A plastic box with a cart's radio mixer board has a flat lid, and rain must not get in between. The box's top edge is 108 x 106 mm outside with 2.2 mm walls. Six 2.9 mm screws go down into bosses of about 6 mm diameter, at -48, 0 and 48 mm along the 108 mm side and 47 mm to either side of the middle. The lid is 3 mm plastic and is screwed down to 1 mm above the box, with no stop to hold it there. It is opened now and then for repairs; 300 boxes a year.

A thin plastic lid bows between its screws, so the seal must be soft enough to follow it at low pressure. Closed-cell foam does that and soaks up no water. Cut 1.5 mm thick, it is pressed by a third when the lid sits 1 mm above the box. Nothing stops the lid there, so the screws are turned in evenly, and only until the foam's edge measures 1 mm beside each of them; driven home, they would crush the foam and bow the lid.

It is one frame, so there are no joints to leak. The outside follows the box. The window is 98 x 84 mm, which leaves 5 mm over the two plain walls and 11 mm along the sides with screws, enough to cover the bosses completely.

The six holes are 3 mm, close round the 2.9 mm screws, so little water can creep down them, and the screws, if first put through the lid and the frame, keep the frame in place while the lid goes on. A simple knife die cuts it.

CAD program (build123d, mm):

```python
"""Lid gasket."""

import math
from build123d import *

def polar(r, angle, about=(0, 0)):
    return about[0] + r * math.cos(math.radians(angle)), about[1] + r * math.sin(math.radians(angle))


def heading(a, b):
    return math.degrees(math.atan2(b[1] - a[1], b[0] - a[0]))


def rad(r):
    """A corner's third number is a chamfer; rad(r) makes it a radius."""
    return -r


def corners(points, closed=True):
    """Lines (start, end) and arcs (start, middle, end) along points, with their corners broken."""
    ends = []
    for k, p in enumerate(points):
        size, at = p[2] if len(p) > 2 else 0, p[:2]
        if not size:
            ends.append([at])
            continue
        back, on = heading(at, points[k - 1]), heading(at, points[(k + 1) % len(points)])
        opening = (on - back + 180) % 360 - 180
        half = math.radians(abs(opening) / 2)
        leg = size if size > 0 else -size / math.tan(half)
        middle = [polar(size - size / math.sin(half), back + opening / 2, at)] if size < 0 else []
        ends.append([polar(leg, back, at), *middle, polar(leg, on, at)])
    path = []
    for k, end in enumerate(ends):
        path += [tuple(end)] if len(end) > 1 else []
        if (closed or k + 1 < len(ends)) and math.dist(end[-1], ends[(k + 1) % len(ends)][0]) > 1e-6:
            path.append((end[-1], ends[(k + 1) % len(ends)][0]))
    return path


def rounded_box(w, h, r, at=(0, 0)):
    return [(at[0] + i * w / 2, at[1] + j * h / 2, rad(r)) for i, j in ((1, 1), (-1, 1), (-1, -1), (1, -1))]


FOAM = 1.5
FOAM_HOLE = 3
BOX = (108, 106, 38)
LID_SCREWS = [(x, s * 47) for x in (-48, 0, 48) for s in (1, -1)]
LID_FRAME = [rounded_box(*BOX[:2], 4.5), rounded_box(98, 84, 4)]  # the lid's gasket and its window


def face_of(path, plane=Plane.XY):
    return plane * Face(Wire([Edge.make_line(*s) if len(s) == 2 else Edge.make_three_point_arc(*s) for s in path]))


def outline(points, plane=Plane.XY):
    return face_of(corners(points), plane)


def make_foam_frame(outside, window, screws):
    with BuildPart() as gasket:
        with BuildSketch():
            add(outline(outside))
            add(outline(window), mode=Mode.SUBTRACT)
            with Locations(*screws):
                Circle(FOAM_HOLE / 2, mode=Mode.SUBTRACT)
        extrude(amount=FOAM)
    return gasket.part


result = make_foam_frame(*LID_FRAME, LID_SCREWS)
```
